- Middle layer of a sealed keypad: it keeps seven snap domes in place and is bonded between a contact board and a printed film.
- Outline as its neighbours: 244.4 x 130.4 mm, corner radius 3.5. Positions from the middle.
- Domes, 7 mm across, at (-64.5, -3), (-64.5, -23), (-28, -23), (-1, -23), (26, -23), (55, 0) and (92, 0). The film above each is embossed 12.7 mm square.
- A colour filter, 66 x 26 x 0.2 mm, lies in the same layer at (-3.5, 0).
- Light must pass at four legends, 11 x 5 mm, at y = 21, x = -26.4, -11.1, 4.1 and 19.4, and at three 1.6 mm spots 4 mm right of and above the three middle keys. The contact board is open at the same legends and spots, and over 60 x 20.5 mm behind the filter, which is bonded to the film alone.
- Clear of: a rocker flange 29 x 30 mm at (92, 29.5), 6.35 mm bushes at (-1, -58.5) and (26, -58.5), 7.5 mm screw heads at (±115.75, ±50.75).
- Air trapped under a key must be able to move when it is pressed.
- 200 sets a year.

The filter shares this layer, so the spacer is the same 0.2 mm thick and the film above lies flat over both. Polyester film is stable and bonds well. It is cut straight from the sheet, since 200 a year don't repay a die.

Each dome sits in a 7.3 mm round hole, with 0.15 mm of play all round: enough to flex, too little to wander off its contacts. The filter's window is 0.2 mm larger than the filter on each side.

Air needs a way out of every key. Channels 1 mm wide join the two left-hand keys to each other and to the filter window; another runs from the far right key through its neighbour to the same window. The three middle keys need none, because their 1.6 mm lamp holes open under the same embossed area and run on through the contact board.

The rocker opening is 30 x 31 mm and the screw holes are 7.8 mm, so the layer touches neither.

The model, in build123d:

```python
"""Key spacer."""

from build123d import *

CLEAR = {3: 3.4, 4: 4.5, 5: 5.5, 6: 6.6}
SUNK_HEAD = 7.5


def corners(wide, high, at=(0, 0)):
    return [(at[0] + i * wide / 2, at[1] + j * high / 2) for i in (-1, 1) for j in (-1, 1)]


PANEL_SCREWS = corners(231.5, 101.5)
PLATE = (244.4, 130.4, 3.5)
SPACER_T = 0.2
MODE_PITCH, MODE_X, MODE_Y, ARROW_X, ARROW_PITCH, SELECT_X, POWER_X = 27, -1, -23, -64.5, 20, 55, 92
MODE_KEYS = [(MODE_X + i * MODE_PITCH, MODE_Y) for i in (-1, 0, 1)]
KEYS = dict(zip(("UP", "DOWN", "CP", "CI1", "CI2", "DS", "START"),
                [(ARROW_X, MODE_Y + ARROW_PITCH), (ARROW_X, MODE_Y), *MODE_KEYS, (SELECT_X, 0), (POWER_X, 0)]))
DOME_D = 7
LAMP_OFFSET = 4
LAMP_WINDOW = 1.6
MODE_LAMPS = [(x + LAMP_OFFSET, y + LAMP_OFFSET) for x, y in MODE_KEYS]
DISPLAY_AT = (-3.5, 0)
DIGIT_PITCH = 15.24
DIGITS = [(DISPLAY_AT[0] + (i - 1.5) * DIGIT_PITCH, DISPLAY_AT[1]) for i in range(4)]
FILTER = (66, 26)
STATUS_LAMPS, LEGEND = [(x, 21) for x, _ in DIGITS], (11, 5)  # dead-front legends, dark until lit
POT_Y = -58.5
POTS = [(x, POT_Y) for x, _ in MODE_KEYS[1:]]
ROCKER_AT = (POWER_X, 29.5)
ROCKER_FRAME = (29, 30, 2)


def control_holes(rocker, play):
    """The openings for rocker and potentiometers."""
    with BuildSketch() as cuts:
        with Locations(ROCKER_AT):
            RectangleRounded(rocker[0] + play, rocker[1] + play, 1)
        with Locations(POTS):
            Circle(CLEAR[6] / 2)
    return cuts.sketch


def keypad_layer(cut_outs, thick):
    with BuildPart() as layer:
        with BuildSketch():
            RectangleRounded(*PLATE)
            add([control_holes(ROCKER_FRAME, 1), cut_outs], mode=Mode.SUBTRACT)  # the rocker's flange sits on the panel behind the keypad
            with Locations(PANEL_SCREWS):
                Circle(SUNK_HEAD / 2 + 0.15, mode=Mode.SUBTRACT)
        extrude(amount=thick)
    return layer.part


def light_openings(wide, high):
    with BuildSketch() as cuts:
        with Locations(DISPLAY_AT):
            RectangleRounded(wide, high, 1)
        with Locations(STATUS_LAMPS):
            RectangleRounded(*LEGEND, 1)
        with Locations(MODE_LAMPS):
            Circle(LAMP_WINDOW / 2)
    return cuts.sketch


with BuildSketch() as cuts:
    add(light_openings(FILTER[0] + 0.4, FILTER[1] + 0.4))
    with Locations(*KEYS.values()):
        Circle(DOME_D / 2 + 0.15)
    for key, outlet in (("DOWN", KEYS["UP"]), ("UP", (DISPLAY_AT[0], KEYS["UP"][1])), ("START", DISPLAY_AT)):
        SlotCenterPoint((Vector(KEYS[key]) + Vector(outlet)) / 2, outlet, 1)  # air channel

result = keypad_layer(cuts.sketch, SPACER_T)
```
